- Turns pedal thrust into pressure in a clutch master cylinder. Datum: rear face, which rests on a washer.
- Bore 19.05 to 19.07 mm, cast iron; stroke 30 mm; thrust up to 1,250 N.
- Pushrod: 14 mm ball, centre 3.9 mm ahead of the datum; it must tilt.
- Two rubber cups, 13 mm inside and 5 mm long. The rear one must stay behind a feed port that opens 51.3 to 54.8 mm ahead of the datum at rest.
- The front cup sits on a 0.1 mm shim (18.4 x 13.4 mm), with 0.3 mm of float behind a steel ring, 17 x 11 x 3 mm. That ring's rear face is at 61.2 mm and carries the full thrust at the end of travel.
- Return spring: 10.7 mm inside, to be held just ahead of that ring.
- On return, fluid must pass forward to the front cup.
- DOT 4, -40 to 120 °C; 20,000 a year.

The piston is turned from 6061-T6 bar, so both lands, the cup seats and the front shoulder are cut in one chucking and stay concentric.

The lands are 18.98 mm, 0.07 mm under the bore. Aluminium grows more than iron, which takes about 0.02 mm of that at 120 °C.

A 14.25 mm spherical socket receives the ball and leaves a 2.4 mm skirt. The rear cup sits in a 5.5 mm groove just ahead of it; at full stroke it is still nearly 5 mm short of the feed port.

The waist between the cups is 12 mm thick: 1,250 / 113 mm² = 11 MPa. Six 1.5 mm holes through the 2.5 mm head let fluid forward, under the shim.

The shoulder takes the end load on 33.6 mm², 37 MPa. Beyond it, a 10.8 mm pilot centres the steel ring and grips the spring's end coil.

The model, in CadQuery:

```python
"""Piston."""

from math import sqrt
import cadquery as cq

BODY_END = 95.5
STOP_X = -8
LEAD_IN = 1.5
GASKET_T = 2
GASKET_SINK = 1.4
EDGE = 0.5
PLUG_REACH = 9.8
STROKE, OVERTRAVEL = 30, 0.1
PISTON_D, HEAD_L, HEAD_EDGE, WAIST_D = 18.98, 2.5, 0.3, 12
SKIRT_L, CUP_SEAT_D, CUP_GROOVE_W, KEEPER_D, KEEPER_L = 11, 13, 5.5, 17.5, 2
PILOT_D, PILOT_L = 10.8, 7.5  # carries the spring seat; the spring's end coil grips it
REFILL_HOLES, REFILL_D, REFILL_CIRCLE = 6, 1.5, 15.6
SOCKET_D = 14.25
SHIM_T = 0.1
CUP_L = 5
CUP_FLOAT = 0.3
SEAT_T = 3
WASHER_HOLE = 12
BALL_D = 14
BALL_PLAY = 0.3
BALL_X = STOP_X + sqrt(BALL_D**2 - WASHER_HOLE**2) / 2 + BALL_PLAY
SOCKET_AT = BALL_X - STOP_X + (BALL_D - SOCKET_D) / 2
COLLAR_X = BODY_END - GASKET_SINK + GASKET_T
SPRING_X = COLLAR_X - PLUG_REACH - STROKE - OVERTRAVEL
SEAT_X = SPRING_X - SEAT_T
CUP_X = SEAT_X - CUP_FLOAT - CUP_L
SHIM_X = CUP_X - SHIM_T
HEAD_AT, SEAT_AT = SHIM_X - STOP_X, SEAT_X - STOP_X
PISTON_L = SEAT_AT + PILOT_L

r, neck, pilot, keeper, head = PISTON_D / 2, CUP_SEAT_D / 2, PILOT_D / 2, SKIRT_L + CUP_GROOVE_W, HEAD_AT - HEAD_L
socket = SOCKET_D / 2

# Half section, with the round-ended ball socket in its foot
piston = (
    cq.Workplane("XZ")
    .moveTo(0, SOCKET_AT + socket)
    .threePointArc((socket * sqrt(0.5), SOCKET_AT + socket * sqrt(0.5)), (socket, SOCKET_AT))
    .polyline(
        [
            (socket, 0), (r - EDGE, 0), (r, EDGE), (r, SKIRT_L), (neck, SKIRT_L),
            (neck, keeper), (KEEPER_D / 2, keeper), (KEEPER_D / 2, keeper + KEEPER_L),
            (WAIST_D / 2, keeper + KEEPER_L), (WAIST_D / 2, head), (r, head),
            (r, HEAD_AT - HEAD_EDGE), (r - HEAD_EDGE, HEAD_AT), (neck, HEAD_AT),
            (neck, SEAT_AT - HEAD_EDGE), (neck - 0.1, SEAT_AT), (pilot, SEAT_AT),
            (pilot, PISTON_L - LEAD_IN), (pilot - EDGE, PISTON_L), (0, PISTON_L),
        ],
        includeCurrent=True,
    )
    .close()
    .revolve(360, (0, 0, 0), (0, 1, 0))
)

refill_holes = (
    cq.Workplane("XY")
    .workplane(offset=head)
    .polarArray(REFILL_CIRCLE / 2, 0, 360, REFILL_HOLES)
    .circle(REFILL_D / 2)
    .extrude(HEAD_L)
)

result = piston.cut(refill_holes)
```
